We need the rear upper cover of an aircraft's equipment pod, 150 a year. It keeps rain off the electronics and comes off for service. Measure x aft from the spinner's tip and z from the pod's axis.

In front it continues a 2 mm thick hull that ends at x = 600, 56 mm to each side and 51 mm high. Behind, it meets a round tail cone, 36 mm in diameter, at x = 878. Below, a hatch closes at z = 0. M2.5 threaded standoffs end 52.5 mm either side of the middle, at x = 648 and 745, z = 9.

The autopilot underneath fills x = 600 to 700, 20 mm each side, up to z = 40. The aircraft's spine passes above z = 90.

It must also hold a main switch and a charging socket: 16 mm panel units, 22 mm deep, with 19 mm flanges and nuts 19 across flats, reached from outside.

Rain driven aft along the hull must not enter at x = 600. A lip reaches 8 mm forward under the hull's edge, with 0.2 mm of room, so water runs over the joint. It exists only above z = 27, clear of the hatch's latch servo inside the hull's left side. Below that the two edges only butt, with a gap of 0.3 mm, which alone would let rain in at both sides from z = 0.5 to 27. So the lip and these edges are bedded in a sealant that peels off: a bead along the cover's whole front edge fills the gap as the cover slides forward. Each time the cover has been off, the old sealant is peeled away and a new bead laid.

The shape joins a full section to a small round one and needs a local flat, a lip and screw seats. Sintered PA12 makes that without tools, which suits 150 a year. The wall is 1.4 mm.

Switch and socket stand on a flat pad, 58 × 28 mm, at z = 62. It is 4 mm thick under their nuts. The holes are 16.3 mm and 26 mm apart, which leaves 4 mm between the nuts' corners.

Four countersunk M2.5 screws go into the standoffs, against flats inside the wall.

The model, in FreeCAD:

```python
"""Avionics cover. Its lip slides under the hull, so that rain runs off over the joint; a pad on its back takes the main switch and the charging socket."""

import math
import FreeCAD as App
import Part
from FreeCAD import Vector

SIDES = -1, 1
FAR = 2000  # past everything
CLEAR = {2: 2.2, 2.2: 2.4, 2.5: 2.7, 2.9: 3.2, 3: 3.2, 4: 4.3, 5: 5.4}  # clearance holes
SHELL = 1.4
NOSE_X = 307
SEAM_X = 352
HUMP_X = 600
CONE_X = 878
POD_ROWS = [(NOSE_X, 39, -39, 39, 2, 2), (313, 44, -49, 43, 2.1, 2), (328, 52, -63, 49, 2.5, 2.1), (SEAM_X, 55, -72, 51, 2.9, 2.3), (420, 56, -72, 51, 3, 2.3), (HUMP_X, 56, -68, 51, 3, 2.3), (635, 56, -67, 60, 3, 2.6), (765, 55, -63, 62, 3, 2.7), (795, 49, -54, 57, 2.7, 2.6), (832, 36, -38, 40, 2.3, 2.3), (CONE_X, 18, -18, 18, 2, 2)]
POD_SECTIONS = 40
HULL_WALL = 2
BELLY_DRAFT = 2
SEAM = 0.5
COVER_LAP, LAP_Z = 8, 26  # the avionics cover's lip reaches this far under the hull; its root starts at this height, the lip itself 1 mm higher; below it, sealant fills the joint
POD_SCREWS, POD_SCREW_Z = (358, 447, 548, 648, 745), 9
POD_STANDOFF, LONG_STANDOFF, LONG_AT, FLAT_DRAFT = 6, 7, POD_SCREWS[1:3], 3  # the long ones stand where the hull is widest
TRAY_HALF = 47.5
TRAY_T = 1
SWITCH_AT = (722, 16)
CHARGE_AT = (748, 16)
PANEL_Z = (58, 62)
PANEL_D = 16


def block(x, y, z):
    """A box between pairs of limits."""
    (x0, x1), (y0, y1), (z0, z1) = sorted(x), sorted(y), sorted(z)
    return Part.makeBox(x1 - x0, y1 - y0, z1 - z0, Vector(x0, y0, z0))


def prism(corners, run):
    return Part.Face(Part.makePolygon(corners + corners[:1])).extrude(run)


def both(half):
    return -half, half


def countersink(d, at, way, depth):
    """The seat of a countersunk screw, open toward its head."""
    head = 2.24 * d + 0.06
    neck = (CLEAR[d] - head) / 2
    shank = Part.makeCylinder(CLEAR[d] / 2, depth + neck, at - way * depth, way)
    return shank.fuse(Part.makeCone(CLEAR[d] / 2, head / 2 + 1.2, 1.2 - neck, at + way * neck, way))


def eased(rows, count, lead=3):
    """Rows at even steps, on curves that pass through the given ones and never overshoot them."""
    steps = [math.hypot(b[0] - a[0], max(abs(v - u) for u, v in zip(a[1:lead], b[1:lead]))) for a, b in zip(rows, rows[1:])]
    rates = [[(v - u) / h for u, v in zip(a, b)] for a, b, h in zip(rows, rows[1:], steps)]
    slopes = [rates[0], *([2 * p * q / (p + q) if p * q > 0 else 0 for p, q in zip(a, b)] for a, b in zip(rates, rates[1:])), rates[-1]]
    out = []
    for i in range(count):
        s, k = i * sum(steps) / (count - 1), 0
        while k < len(steps) - 1 and s > steps[k]:
            s, k = s - steps[k], k + 1
        t, h = s / steps[k], steps[k]
        out.append([(1 + 2 * t) * (1 - t) ** 2 * a + t * (1 - t) ** 2 * h * p + t * t * (3 - 2 * t) * b + t * t * (t - 1) * h * q for a, b, p, q in zip(rows[k], rows[k + 1], slopes[k], slopes[k + 1])])
    return out


def spline(points, start, end):
    """A cubic spline through points at parameters 0, 1, 2..., with these derivatives at its ends."""
    last = len(points) - 1
    diagonal = [2.0] + [4.0] * (last - 1) + [2.0]
    poles = [points[0] * 3 + start, *(p * 6 for p in points[1:-1]), points[-1] * 3 - end]
    for k in range(1, last + 1):
        poles[k] = poles[k] - poles[k - 1] * (1 / diagonal[k - 1])
        diagonal[k] -= 1 / diagonal[k - 1]
    poles[last] = poles[last] * (1 / diagonal[last])
    for k in range(last - 1, -1, -1):
        poles[k] = (poles[k] - poles[k + 1]) * (1 / diagonal[k])
    poles = [points[0], points[0] + start * (1 / 3), *poles[1:-1], points[-1] - end * (1 / 3), points[-1]]
    curve = Part.BSplineCurve()
    curve.buildFromPolesMultsKnots(poles, [4] + [1] * (last - 1) + [4], [float(k) for k in range(last + 1)], False, 3)
    return curve.toShape()


def arch(x, half, high, power, draft=0):
    """Half a section across x, from the right side over to the left: power 2 is an ellipse, 3 is full."""
    turns, lean = [k * math.pi / 200 for k in range(201)], math.tan(math.radians(draft))
    levels = [high * (math.sin(t) ** (2 / power) if 0 < k < 200 else 0) for k, t in enumerate(turns)]
    fine = [Vector(x, (half - lean * abs(z)) * math.copysign(abs(math.cos(t)) ** (2 / power), math.cos(t)), z) for t, z in zip(turns, levels)]
    run = [0]
    for a, b in zip(fine, fine[1:]):
        run.append(run[-1] + (b - a).Length)
    points = [fine[0]]
    for k in range(1, 12):
        s = run[-1] * k / 12
        i = sum(r <= s for r in run) - 1
        points.append(fine[i] + (fine[i + 1] - fine[i]) * ((s - run[i]) / (run[i + 1] - run[i])))
    points.append(fine[-1])
    start, end = [Vector(0, -lean, way * math.copysign(1, high)) * (run[-1] / 12) for way in (1, -1)]
    return spline(points, start, end)


def stations(rows, count, wall=0):
    """Even rows of a body along x, each moved in by wall, square to the surface."""
    rows, out = eased(rows, count, 4), []
    for k, r in enumerate(rows):
        a, b = rows[max(k - 1, 0)], rows[min(k + 1, count - 1)]
        inward = [wall * math.hypot(1, (b[i] - a[i]) / (b[0] - a[0])) for i in (1, 2, 3)]
        past = 0.3 * wall * ((k == count - 1) - (k == 0))
        out.append((r[0] + past, r[1] - inward[0], r[2] + inward[1], r[3] - inward[2], r[4], r[5]))
    return out


def body(rows, count, wall=0, draft=0):
    sections = [Part.Wire([arch(x, half, top, above), arch(x, half, bottom, below, draft)]) for x, half, bottom, top, below, above in stations(rows, count, wall)]
    return Part.makeLoft(sections, True, False, False, 8)


def outline_at(centre, size, z, radius=4):
    """An upright prism with round corners."""
    (x, y), (length, width) = centre, size
    piece = block((x - length / 2, x + length / 2), (y - width / 2, y + width / 2), z)
    return piece.makeFillet(radius, [e for e in piece.Edges if e.BoundBox.ZLength > 1])


def pod_body(wall=0):
    return body(POD_ROWS, POD_SECTIONS, wall, BELLY_DRAFT)


def pod_side(x, z, wall=0):
    """The pod's half width at a height above its axis."""
    _, half, _, top, _, power = min(stations(POD_ROWS, 300, wall), key=lambda row: abs(row[0] - x))
    return half * (1 - (z / top) ** power) ** (1 / power)


def cover_holes(xs):
    """The countersunk screws of a pod cover, just under its surface."""
    return [countersink(2.5, Vector(x, side * round(pod_side(x, POD_SCREW_Z) - 0.3, 1), POD_SCREW_Z), Vector(0, side, 0), 4) for side in SIDES for x in xs]


def standoff_flats(xs, outside):
    """What lies outside, or inside, of the drafted flats that bear on the tray's standoffs."""
    (low, high), far, flats = (-9, POD_SCREW_Z + 2.2), 60 if outside else 40, []
    for x in xs:
        face = TRAY_HALF - TRAY_T + (LONG_STANDOFF if x in LONG_AT else POD_STANDOFF) + 0.02
        section = [(face, high), (face + (high - low) * math.tan(math.radians(FLAT_DRAFT)), low), (far, low), (far, high)]
        flats += [prism([Vector(x - 3.5, side * y, z) for y, z in section], Vector(7, 0, 0)) for side in SIDES]
    return flats


def cover_room(xs, wall):
    """The room under a pod cover."""
    room = pod_body(wall).fuse(standoff_flats(xs, False)).removeSplitter()
    return room.cut(standoff_flats(xs, True))


AVIONICS_SCREWS = POD_SCREWS[3:]

middle, lap = ((SWITCH_AT[0] + CHARGE_AT[0]) / 2, SWITCH_AT[1]), HULL_WALL + 0.2
lip = block((HUMP_X - COVER_LAP - 1, HUMP_X + 4), both(99), (LAP_Z, 99)).cut(pod_body(lap + SHELL))

cover = pod_body().common(block((HUMP_X + 0.15, FAR), both(99), (SEAM, 99)))
tongue = pod_body(lap).common(block((HUMP_X - COVER_LAP, HUMP_X + 1), both(99), (LAP_Z + 1, 99)))
cover = cover.fuse([tongue, outline_at(middle, (58, 28), (50, PANEL_Z[1]), 8)]).removeSplitter()
cover = cover.cut(cover_room(AVIONICS_SCREWS, SHELL).cut([lip, outline_at(middle, (56, 26), (PANEL_Z[0], 99), 7)]))
cover = cover.cut(outline_at(middle, (54, 24), (45, PANEL_Z[0]), 6))
panel_holes = [Part.makeCylinder((PANEL_D + 0.3) / 2, 99 - 45, Vector(*at, 45)) for at in (SWITCH_AT, CHARGE_AT)]
cover = cover.cut(panel_holes + cover_holes(AVIONICS_SCREWS))

result = cover.removeSplitter()
Part.show(result)
```
